- Holds the upper edge of a sheet side plate that covers the outer side of a rubber track, within the track's loop, reaching across the track from the chassis wall.
- Datum: the middle between its two M5 screws, on the plate's inner face. The screws are 26 mm apart, side by side.
- The steel wall's face is 166 mm inward.
- The track's upper run passes over bracket and plate, and reaches 11 mm further out than the datum. Its belt can sag to 20 mm above the datum, and its guide horns, which stay 44 mm inward, to the datum's height; the wheels below rise to 66 mm under the datum.
- Along the vehicle, 25 mm is free on each side of the datum.
- The plate's weight and knocks from above go into two other supports. This one takes 200 N sideways.
- Mud and fresh water.
- 240 a year.

A straight arm at the screws' height would foul the sagging horns. The bracket therefore drops 40 mm behind the side plate and crosses the track there. The top of its arm lies 36 mm under the horns, and its underside 26 mm over the wheels.

One strip of S355, 4 mm thick and 20 mm wide, does this with a single bend of 4 mm inner radius. The far end is welded to the wall. The sideways push of 200 N acts 38 mm above the arm's middle and bends it with 7.6 N m, or 143 MPa on 20 × 4 mm.

The head widens to 42 mm, as the two screws need more than the strip's width; it still stays inside the free length. It is only 10 mm high, so its top stays 15 mm under the sagging belt. The M5 threads are cut in the 4 mm plate, five turns each, so nobody has to hold a nut behind the track. They are drilled after welding, with the side plate as template.

The part in build123d (millimetres):

```python
"""Wall bracket."""

from collections import namedtuple
from functools import cache
from build123d import *

HALF = 264  # from the vehicle's middle to the inside of its side walls
SKIN = 1.5
BEND_R = 1.5
RIVET_NUT_HEAD = 7
WALL_T = 4
PLATE_T = 4
TRACK_X = 365
GUIDE_W = 20
SKIRT_X = 434
SKIRT_BRACKETS = {"Wall bracket": ((233, 588), 276, 26), "Guide bracket": ((981.5,), 261, 15)}  # y of each, z, and the distance between its two screws
SKIRT_DROP, SKIRT_WEB, SKIRT_HEAD, SKIRT_HEAD_END = 40, 20, 10, 6  # their webs cross the track this far under the screws, clear of the sagging horns
WALL_X = HALF + WALL_T
PITCH = {3: 0.5, 4: 0.7, 5: 0.8, 6: 1, 8: 1.25, 10: 1.5, 12: 1.75, 16: 1.5, 20: 1.5, 25: 1.5, 32: 1.5}
LEFT = (-1, 0, 0)
ON_BASE = (Align.CENTER, Align.CENTER, Align.MIN)
Drilled = namedtuple("Drilled", "at along d depth kind")  # kind: clear, reamed, sunk (for a rivet nut), tapped (through) or blind (tapped)


def drill(holes):
    """Sinks holes into the part being built; a blind thread has three pitches of core hole and the drill's point under it."""
    for hole in holes:
        with Locations(Plane(hole.at, z_dir=hole.along)):
            Cylinder(hole.d / 2, hole.depth, align=ON_BASE, mode=Mode.SUBTRACT)
            if hole.kind == "sunk":
                Cone(RIVET_NUT_HEAD / 2, 0, RIVET_NUT_HEAD / 2, align=ON_BASE, mode=Mode.SUBTRACT)
            if hole.kind == "blind":
                core, deep = (hole.d - PITCH[hole.d]) / 2, hole.depth + 3 * PITCH[hole.d]
                Cylinder(core, deep, align=ON_BASE, mode=Mode.SUBTRACT)
                with Locations((0, 0, deep)):
                    Cone(core, 0, 0.6 * core, align=ON_BASE, mode=Mode.SUBTRACT)


def folded_section(plane, points, t=SKIN, r=BEND_R):
    """The edge of a sheet whose outside runs through points, turning clockwise at each bend."""
    with BuildSketch(plane) as section:
        with BuildLine():
            ways = [(Vector(*b) - Vector(*a)).normalized() for a, b in zip(points, points[1:])]
            normals = [Vector(w.Y, -w.X) for w in ways]
            inner = [Vector(*p) + (m + n) * (t / (1 + m.dot(n))) for p, m, n in zip(points, (normals[0], *normals), (*normals, normals[-1]))]
            FilletPolyline(*points, radius=r + t)
            FilletPolyline(*inner, radius=r)
            Line(points[0], inner[0])
            Line(points[-1], inner[-1])
        make_face()
    return section.sketch


SKIRT_PROFILES = {name: [(0, 0), (0, -SKIRT_DROP), (foot - SKIRT_X, -SKIRT_DROP)] for name, foot in zip(SKIRT_BRACKETS, (WALL_X, TRACK_X + GUIDE_W / 2))}
SKIRT_HOLES = {name: [Drilled((0, s * apart / 2, 0), LEFT, 5, PLATE_T, "tapped") for s in (1, -1)] for name, (*_, apart) in SKIRT_BRACKETS.items()}


@cache
def make_skirt_bracket(name):
    with BuildPart() as bracket:
        extrude(folded_section(Plane.XZ, SKIRT_PROFILES[name], PLATE_T, PLATE_T), amount=SKIRT_WEB / 2, both=True)
        with BuildSketch(Plane.YZ):
            SlotCenterToCenter(SKIRT_BRACKETS[name][2] + SKIRT_HEAD_END, SKIRT_HEAD)
        extrude(amount=-PLATE_T)
        drill(SKIRT_HOLES[name])
    return bracket.part


result = make_skirt_bracket('Wall bracket')
```
